- Links an upper and a lower frame clamp along one face of a transformer limb, so that coil pressure and lifting don't pull the core's joints apart.
- Tension: 14 kN lasting, from the coils' pressure screws. A lift of 1,200 kg adds about 2 kN if six links share it.
- Clamps: 32 mm holes, 782 mm apart vertically. A 30 mm pin on each end of the link enters them and is drawn toward the other clamp. The pins have 24.8 mm spigots.
- Thickness room: 10 mm between the core and the clamps' inner faces, including 2 mm of insulation.
- Width room: the coil's bore has a radius of 82 mm, centred up to 73 mm inward of the clamps' inner faces. A 0.8 mm tape runs over the link.
- Dry air beside warm windings.
- 1,500 a year.

A flat strip is all that fits between limb and coil. I laser cut it from 8 mm S355, which with the insulation fills the 10 mm gap. It is zinc plated after the pins are welded in.

- **Width:** 60 mm. Its outer corners lie 79 mm from the bore's centre, so about 2 mm remains over the tape. At 70 mm wide, that would shrink to 0.2 mm.
- **Pin seats:** two 25 mm holes, 780 mm apart. That is the clamps' 782 mm less the 2 mm of play, which the load takes up.
- **Strength:** beside a seat (60 − 25) × 8 = 280 mm² remains, so 16 kN gives 57 MPa in direct tension. The pull acts in the clamp's wall, 7 mm off the strip's middle. The ends lie between core and clamp, which limit the bending this adds; to be tested.
- **Ends:** the strip runs 26 mm past each seat's centre, to 832 mm overall, with 3 mm corner radii.

The part in OpenSCAD (millimetres):

```openscad
// Tie plate.

$fn = 96;

FOOT_H = 40;
FOOT_PAD_T = 2;
SADDLE_H = 20;
TIE_W = 60;
TIE_T = 8;
TIE_END = 26;
TIE_PIN_PLAY = 2;
TIE_PIN_SEAT = 25;
LOWER_Z = FOOT_H + FOOT_PAD_T + SADDLE_H;
UPPER_Z = LOWER_Z + 800;
// centres of the clamps' pin holes, above each clamp's underside
LOWER_PIN_H = 50;
UPPER_PIN_H = 32;
TIE_SPAN = UPPER_Z + UPPER_PIN_H - LOWER_Z - LOWER_PIN_H - TIE_PIN_PLAY;  // the coils' pressure draws the pins against their holes
TIE_L = TIE_SPAN + 2 * TIE_END;
CORNER_R = 3;

module tie() {
    linear_extrude(TIE_T)
        difference() {
            offset(r = CORNER_R)
                square([TIE_W - 2 * CORNER_R, TIE_L - 2 * CORNER_R], center = true);
            for (y = [-TIE_SPAN / 2, TIE_SPAN / 2])
                translate([0, y])
                    circle(d = TIE_PIN_SEAT);
        }
}

tie();
```
